Wanted for a hire mower: a cutter of 240 mm diameter that survives sand, wet grass and careless users, 5,000 a year. It turns anticlockwise, seen from above, at 3,300 rpm with up to 0.5 N m, inside a guard of 252 mm bore. It bolts up against a 42 mm flange with an 18 mm spigot, 2.5 mm long, and four M4 threads at radius/angle 16.5/0°, 14.5/80°, 16.5/180° and 14.5/260°; staff change it from below, and must not be able to fit it upside down.

A flat star of four arms in one piece has no pivots to wear or inspect. It is blanked from 1.9 mm stainless 420, which hardens for an edge and resists wet grass, and is thinner than the spigot is long. Each arm tapers from 48 mm at the root to 24 mm at the tip, with 15 mm fillets between the arms.

Spinning alone loads it little: 7,750 × 346² × (0.12² − 0.03²) / 2 is about 6 MPa. Only the leading side of each arm is ground, over the outer 54 mm or so, where the speed is highest. The bevel is 25° and faces up, so the edge lies on the underside.

An 18.1 mm hole centres the blade. The four 4.5 mm screw holes repeat after half a turn, which keeps it balanced; turned over, at most two of them meet their threads, which shows the mistake but does not rule out a careless fitting with two screws. Pins in the flange do: its designer is asked for two of 5 mm, pressed in at 15.5/120° and 15.5/300° and standing 8 mm out, and the blade has two 5.5 mm holes to match. Turned over, it either drops over the pins with every screw hole more than 5 mm from a thread, or rests on their ends, as they are too thick for the screw holes. There M4 × 6 screws, with 1.9 mm taken up by the blade, stop 3.9 mm short of the flange. The flange has no pins yet, though: until it gets them, the blade misses that need, and none may go out to staff.

The pins need that length because the blade can rock on them. A 4 mm screw still passes its hole when the blade is 12° askew, which brings the blade 16.5 × sin 60° × tan 12° = 3.0 mm nearer to the farthest threads. With 8 mm pins the screw is then still 0.9 mm short; with 5 mm pins it could catch.

The model, in OpenSCAD:

```openscad
// Blade. z = 0 is its underside; one arm points to +x, and the flange's 0° lies at -45°, between two arms.

$fn = 96;
eps = 0.01;

// root and tip are half widths
BLADE_R = 120;
BLADE_ARMS = 4;
BLADE_SHEET = 1.9;
BLADE_ROOT = 24;
BLADE_TIP = 12;
BLADE_FILLET = 15;
TIP_FILLET = 2;

BLADE_BORE = 18.1;
BLADE_HOLE = 4.5;
BEVEL_FROM = 65;
BEVEL_ANGLE = 25;
BLADE_TURN = 45;
BLADE_SCREWS = [for (half = [0, 180], p = [[16.5, 0], [14.5, 80]]) [p[0], p[1] + half]];

// for two 5 mm pins that the flange must still get, to keep the blade from being fitted upside down
BLADE_PIN_R = 15.5;
BLADE_PIN_ANGLE = 120;
BLADE_PIN_HOLE = 5.5;

BLADE_END = sqrt(BLADE_R ^ 2 - BLADE_TIP ^ 2);
BLADE_CORNERS = [
    for (k = [0 : BLADE_ARMS - 1])
        let (a = 360 * k / BLADE_ARMS)
        for (p = [[BLADE_END, -BLADE_TIP], [BLADE_END, BLADE_TIP], [BLADE_ROOT, BLADE_ROOT]])
            [p[0] * cos(a) - p[1] * sin(a), p[0] * sin(a) + p[1] * cos(a)]
];
EDGE_ANGLE = atan2(BLADE_ROOT - BLADE_TIP, BLADE_ROOT - BLADE_END);
EDGE_OVERRUN = 3;

module outline() {
    offset(r = TIP_FILLET) offset(delta = -TIP_FILLET)
        offset(r = -BLADE_FILLET) offset(delta = BLADE_FILLET)
            polygon(BLADE_CORNERS);
}

module hole(d) {
    translate([0, 0, -eps])
        cylinder(d = d, h = BLADE_SHEET + 2 * eps);
}

// Cuts the slope above the cutting edge of the arm on +x
module bevel() {
    low = -eps;
    high = BLADE_SHEET + eps;
    translate([BLADE_END, BLADE_TIP, 0])
        rotate([90, 0, EDGE_ANGLE + 90])
            translate([0, 0, -EDGE_OVERRUN])
                linear_extrude(EDGE_OVERRUN + BLADE_END - BEVEL_FROM)
                    polygon([
                        [low / tan(BEVEL_ANGLE), low],
                        [high / tan(BEVEL_ANGLE), high],
                        [-1, high],
                        [-1, low]
                    ]);
}

difference() {
    linear_extrude(BLADE_SHEET)
        outline();

    hole(BLADE_BORE);

    for (s = BLADE_SCREWS)
        rotate(s[1] - BLADE_TURN)
            translate([s[0], 0, 0])
                hole(BLADE_HOLE);

    for (half = [0, 180])
        rotate(BLADE_PIN_ANGLE - BLADE_TURN + half)
            translate([BLADE_PIN_R, 0, 0])
                hole(BLADE_PIN_HOLE);

    for (k = [0 : BLADE_ARMS - 1])
        rotate(360 * k / BLADE_ARMS)
            bevel();
}
```
